A robot's middle wheel hub is bolted to the outside of a 6.35 mm aluminium 5083 hull wall and must come off without anyone reaching inside. This part, 120 a year, gives the threads for three of the hub's M6 stainless screws, which pass the wall at 83 mm from the hub's axis in the middle and at 78 mm, 30 mm to each side. The hub's spigot fills a 110 mm hole in the wall, the hull's floor lies 93.6 mm from the axis, and the wheel can press up with 2.7 kN, 105 mm outside the wall.

The wheel's load tries to tip the hub off the wall: 2.7 kN × 105 mm = 284 N m. Against the opposite row of screws, about 160 mm away, that pulls 1.8 kN on three screws, or 0.6 kN each. The wall alone would give only one diameter of thread, so I put a thicker plate behind it.

At 9.53 mm the thread is 1.6 diameters long. It strips at about 0.75 × π × 6 × 9.53 × 165 = 22 kN, and the screw breaks at about 14 kN, so a technician who overtightens loses a screw and not the hull.

One bar for all three holes is easier to place and weld than three bosses. It is 80 × 23 mm and lies from 69 to 92 mm off the axis, clear of the spigot's hole and just clear of the floor. It is laser cut in the wall's own alloy, welded on, and tapped in a jig afterwards, so that the threads line up despite the weld.

CAD program (CadQuery, mm):

```python
"""Hub pad."""

import cadquery as cq

T95 = 9.53
HUB_SCREWS = [(0, 83), (30, 78), (-30, 78)]

nuts = (
    cq.Workplane("XY")
    .center(0, (69 + 92) / 2)
    .rect(80, 92 - 69)
    .extrude(T95)
    .edges("|Z")
    .fillet(5)
)
holes = cq.Workplane("XY").pushPoints(HUB_SCREWS).circle(6 / 2).extrude(T95)

result = nuts.cut(holes)
```
